- Six of these carry three lift-out shelves in a cabinet: 7,200 a year.
- Each sits on a flat steel wall, 1.5 mm thick on one side of the bay and 1 mm on the other. The walls are 154.5 mm apart.
- Datum: wall face x = 0, shelf underside z = 0.
- The shelf is 151.5 mm wide, so its edge lies 1.5 mm from the wall when centred and up to 3 mm when pushed across.
- Front and rear lips hang 11 mm below the shelf's underside. The flat between their bends is 167 mm long, and the lips should keep the shelf from sliding off forward.
- Load: 100 N, all on one side at worst.
- Dry indoor use.

A simple angle does this job: one leg on the wall, one under the shelf. I cut it from 1.5 mm DC01 and bend it once, which suits the quantity without a press tool. It is spot welded in and powder coated with the body.

The 20 mm wall leg gives room for the welds. The 12 mm top leg still has 9 mm under the shelf when the shelf is pushed to the far side. At 164 mm long it fits between the shelf's lips with 1.5 mm to spare at each bend, so the lips catch on its ends and the shelf must be lifted before it comes out.

With 100 N at the leg's tip, spread along the ledge, bending is 100 × 11.25 / 61.5 mm³ = 18 MPa.

The part in OpenSCAD (millimetres):

```openscad
// Ledge.

$fn = 96;

WALL = 1.5;
FLANGE = 20;
LEDGE_W = 12;
LEDGE_L = 164;

// Points of an arc about c, from angle a to angle b
function arc(c, r, a, b) =
    let (n = ceil($fn * abs(b - a) / 360))
    [for (i = [0 : n])
        let (t = a + (b - a) * i / n)
        c + r * [cos(t), sin(t)]];

module profile() {
    // Bend: outside, then inside
    bend = [2 * WALL, -2 * WALL];
    outside = arc(bend, 2 * WALL, 90, 180);
    inside = arc(bend, WALL, 180, 90);

    polygon(concat(
        [[LEDGE_W, 0]],
        outside,
        [[0, -FLANGE], [WALL, -FLANGE]],
        inside,
        [[LEDGE_W, -WALL]]
    ));
}

rotate([90, 0, 0])
    linear_extrude(height = LEDGE_L, center = true)
        profile();
```
